- Removable cover over the battery bay in the leading end of a 65 kg robot that travels at 1 m/s and may run into things. The battery's plug lies right behind it.
- Datum: middle of the floor plate's end, on its top edge; x across, z up, in mm.
- Opening in the 1.5 thick end wall: 263.6 wide, up to z = 85.8, top corners R2.8.
- Nut frame behind the wall: M3 threads at x = ±125, z = 11 and 67; clear opening 236 × 78.
- Floor plate: 4 thick, its end in line with the frame's outer face.
- Battery: 24 behind that face. Two rubber buffers, 25 deep, go between at x = ±103, z = 36, and need a flat surface to be bonded to.
- Room: up to 5 beyond the end wall.
- Opened for battery changes; splashed by mops. 1,000 a year.

This cover is a bumper as much as a lid, so I make it a flat 3 mm plate of S235. It is eight times as stiff as one of the wall's 1.5 mm gauge and needs no folds.

It measures 262 × 89 mm, which leaves 0.8 mm at the sides and top. The extra 4 mm reach down over the end of the floor plate. A knock at the bottom is thus passed straight into that plate and not into the four M3 screws. The door stands 1.5 mm proud of the wall, so a flat obstacle reaches it before the wall.

Laser cutting gives outline and holes at once. The holes are 3.6 mm, to take up the error of a welded frame, with 6 mm from their centres to the side edges. Corners have R2. The plate is tumbled to break its edges, because hands go past them at every battery change, then powder coated all over.

CAD program (FreeCAD, mm):

```python
"""Battery door."""

import FreeCAD as App
import Part
from FreeCAD import Vector


def grid(xs, ys):
    return [(x, y) for x in xs for y in ys]


COARSE = {3: 3.6, 4: 4.8, 5: 5.8, 6: 7}  # ISO 273 coarse, where a screw meets a welded or folded piece
PLATE = 3
FLOOR_T = 4
DOOR_W = 262
DOOR_H = 85
DOOR_SCREWS = grid((-125, 125), (11, 67))


def make_battery_door():
    """Origin: at the brief's datum, on the top edge of the floor plate's end, on which the door bears in a bump. Here y is up, and z points out of the robot from the door's inner face. Behind it lie the pack's plug, and behind the pack the fuses."""
    door = Part.makeBox(DOOR_W, DOOR_H + FLOOR_T, PLATE, Vector(-DOOR_W / 2, -FLOOR_T, 0))
    corners = [e for e in door.Edges if abs(e.CenterOfMass.z - PLATE / 2) < 1e-6]
    door = door.makeFillet(2, corners)
    holes = [Part.makeCylinder(COARSE[3] / 2, PLATE + 2, Vector(x, y, -1)) for x, y in DOOR_SCREWS]
    return door.cut(holes)


result = make_battery_door()
Part.show(result)
```
